This is the left upright of an indoor bicycle trainer's frame. Places are (forward, up) in mm from the rear foot's back edge on the floor.

- Axle at (213, 336): a 21.9 mm barrel passes through. A 40 mm sleeve end bears inside and a 36 mm nut head outside, under 17 kN of clamping.
- Two 12 mm spacers bear on the inner face at (76, 122) and (400, 112), each held by an M5 screw.
- Two feet, 65 mm wide, tops 25 mm up, centred 32.5 and 455.5 forward. Their M8 threads are 15 and 438 forward, 18 mm outward from the plate's inner face.
- A 240 mm flywheel turns 3 mm inside the plate about (232, 150). Its brake needs at least 2,000 mm² of air inlet within 50 mm of that centre. No opening there may be wider than 10 mm, to keep fingers out.
- Loads: 2.3 kN upward at the axle; 1.4 kN lifting at a foot bolt.
- 10,000 a year.

The loads lie mostly in the plate's own plane, so a flat sheet does the work: 4 mm mild steel S235, cut, bent and painted black. The outline runs from a 30 mm radius round the axle down to the full length of the base, which leads the force straight to the feet.

The bottom edge turns outward into two flanges, each about 159 mm long, with 9 mm holes for the M8 bolts. The bend has a 4 mm inside radius, one thickness. At a bolt, 1.4 kN acts 16 mm from the plate's middle. That is about 140 MPa if it spreads over 60 mm of flange, which has to be tested, as the rear bolt lies only 18 mm from the flange's end. Between the flanges the edge arches up 12 mm.

The axle hole is 22 mm, a close fit on the barrel. The spacer holes are countersunk, so the screw heads lie flush.

For air I cut 48 holes of 8 mm in three rings, at radii of 20, 32 and 44 mm. They open 2,400 mm², and a finger can't pass.

The part in CadQuery (millimetres):

```python
"""Left plate."""

from math import acos, atan2, cos, sin, sqrt
import cadquery as cq

AXLE = cq.Vector(213, 336)
SHAFT = (232, 150, 0)
SPACERS = [(76, 122), (400, 112)]
CLEAR, SUNK_HEAD = {4: 4.5, 5: 5.5, 8: 9}, {4: 9, 5: 11.2}  # ISO 273 holes, ISO 10642 heads
TUBE_W = 65
TUBE_H = 20
BASE = 488
FEET = [TUBE_W / 2, BASE - TUBE_W / 2]
BOLT_X, BOLT_STAGGER = 35, 17.5
PAD_H = 5
FOOT_TOP = PAD_H + TUBE_H
PLATE_T, PLATE_GAP, CROWN_R = 4, 34, 30
INNER_X = PLATE_GAP / 2
SILL = FOOT_TOP + 2 * PLATE_T  # where the bend ends
FLANGE_W, FLANGE_L, FLANGE_R, FLANGE_NOSE, TOE = 29, 156, 13, 3, 2
ARCH = 12
SHANK_HOLE = 22
VENT_D, VENT_RINGS = 8, [(20, 10), (32, 16), (44, 22)]  # the air's way in through the left plate: radius, holes


def polar(radius, angle):
    return cq.Vector(radius * cos(angle), radius * sin(angle))


def tangent(a, ra, b, rb):
    """The ends of the line from a to b that touches two circles on its right side; a negative radius puts that circle on the left."""
    way = b - a
    angle = atan2(way.y, way.x) + acos((ra - rb) / way.Length)
    return a + polar(ra, angle), b + polar(rb, angle)


def plate_web():
    """The upright part of a side plate, with its arch and the hole for the axle."""
    _, rear = tangent(cq.Vector(TOE, SILL), 0, AXLE, CROWN_R)
    front, _ = tangent(AXLE, CROWN_R, cq.Vector(BASE - TOE, SILL), 0)
    return (
        cq.Workplane("XY")
        .moveTo(TOE, SILL)
        .lineTo(rear.x, rear.y)
        .threePointArc((AXLE.x, AXLE.y + CROWN_R), (front.x, front.y))
        .lineTo(BASE - TOE, SILL)
        .close()
        .extrude(-PLATE_T)
        .moveTo(BASE / 2, SILL)
        .slot2D(BASE - 2 * FLANGE_L, 2 * ARCH)
        .cutBlind(-PLATE_T)
        .moveTo(AXLE.x, AXLE.y)
        .hole(SHANK_HOLE)
    )


def plate_flange():
    """The flat of the rear flange, which reaches from the bend toward -Z."""
    reach = FLANGE_W - 2 * PLATE_T
    return (
        cq.Workplane("XZ", origin=(0, FOOT_TOP, -2 * PLATE_T))
        .polyline([(TOE, 0), (-FLANGE_NOSE, -FLANGE_NOSE - TOE), (-FLANGE_NOSE, -reach), (FLANGE_L, -reach), (FLANGE_L, 0)])
        .close()
        .extrude(-PLATE_T)
        .edges("|Y")
        .edges("<X")
        .edges(">Z")
        .fillet(FLANGE_R / 2)
        .edges("|Y")
        .edges("<Z")
        .fillet(FLANGE_R)
    )


def plate_bend():
    outer, inner = 2 * PLATE_T, PLATE_T
    return (
        cq.Workplane("YZ", origin=(TOE, SILL, -2 * PLATE_T))  # the bend ends square
        .moveTo(0, outer)
        .threePointArc((-outer / sqrt(2), outer / sqrt(2)), (-outer, 0))
        .lineTo(-inner, 0)
        .threePointArc((-inner / sqrt(2), inner / sqrt(2)), (0, inner))
        .close()
        .extrude(FLANGE_L - TOE)
    )


flanges = plate_bend().union(plate_flange()).mirror("YZ", (BASE / 2, 0, 0), union=True)

plate = (
    plate_web()
    .union(flanges)
    .copyWorkplane(cq.Workplane("XZ", origin=(0, FOOT_TOP, 0)))
    .pushPoints([(y - BOLT_STAGGER, INNER_X - BOLT_X) for y in FEET])
    .hole(CLEAR[8])
    .copyWorkplane(cq.Workplane("YX", origin=(0, 0, -PLATE_T)))
    .pushPoints([(y, x) for x, y in SPACERS])
    .cskHole(CLEAR[5], SUNK_HEAD[5], 90)
)

for radius, count in VENT_RINGS:
    plate = (
        plate.copyWorkplane(cq.Workplane("XY", origin=SHAFT))
        .polarArray(radius, 0, 360, count)
        .hole(VENT_D)
    )

result = plate
```
